Each eye of our toy turns on a ball joint and has to stay where the child leaves it. This small part makes the friction.

The ball is hard plastic, 10.2 mm across, and its centre is the datum. A 3 mm hole runs through its middle, from the toy's left to its right. Above it the socket has a blind round pocket, 4.9 mm across, that opens on to the ball. Its floor is 9 mm from the datum and its mouth 6.8 mm, so it is 2.2 mm deep; between the mouth and the ball the part stands free. The eye weighs 40 g with its centre 52 mm from the ball, so it needs 0.02 N m when it lies level, and some reserve for the jolts of driving. A child must still turn it easily, in any direction, for years. Room temperature. The toy has two such joints: 100,000 parts a year.

From the ball's surface to the pocket's floor there are 9 − 5.1 = 3.9 mm. A soft plug longer than that is squeezed and presses on the ball. I make it 5 mm long, so the squeeze is 1.1 mm at the middle and about 0.45 mm at the edge, 0.78 mm on average. The 2.2 mm in the pocket has no room to bulge, so the 2.8 mm outside it takes all of this, some 28%.

With a TPE of about 4 MPa and a 5 mm diameter (19.6 mm²), the force is 0.28 × 4 × 19.6 = 22 N. Friction of 0.5 at the pad and 0.3 at the socket, at 5.1 mm radius, gives about 0.09 N m against tilting. That is over four times the need and still light for a hand: 1.7 N at the middle of the eye. When the eye leans far to the side, the pad lies over the ball's hole and loses up to half its force, which still leaves twice the need. A turn about the pad's own axis meets less friction, but the eye's weight also has a shorter lever there. The grade is to be settled by test.

The 5 mm body is a light press in the 4.9 mm pocket. Both ends have the same 0.3 mm chamfer, so it goes in either way round. It is moulded in two plates, parted in the middle.

CAD program (CadQuery, mm):

```python
"""Friction pad. The origin is its middle, which lies 6.5 mm above the ball's centre before the squeeze; z is its axis."""

import math

import cadquery as cq

DRAFT = 0.6
LEAD = 0.3  # chamfer on both ends of the pad
PAD_D = 5
PAD_LENGTH = 5

half = PAD_LENGTH / 2
end_r = PAD_D / 2 - half * math.tan(math.radians(DRAFT))

# drafted both ways from the parting in its middle
result = (
    cq.Workplane("XZ")
    .polyline([(0, -half), (end_r, -half), (PAD_D / 2, 0), (end_r, half), (0, half)])
    .close()
    .revolve(360, (0, 0), (0, 1))
    .faces("|Z")
    .edges()
    .chamfer(LEAD)
)
```
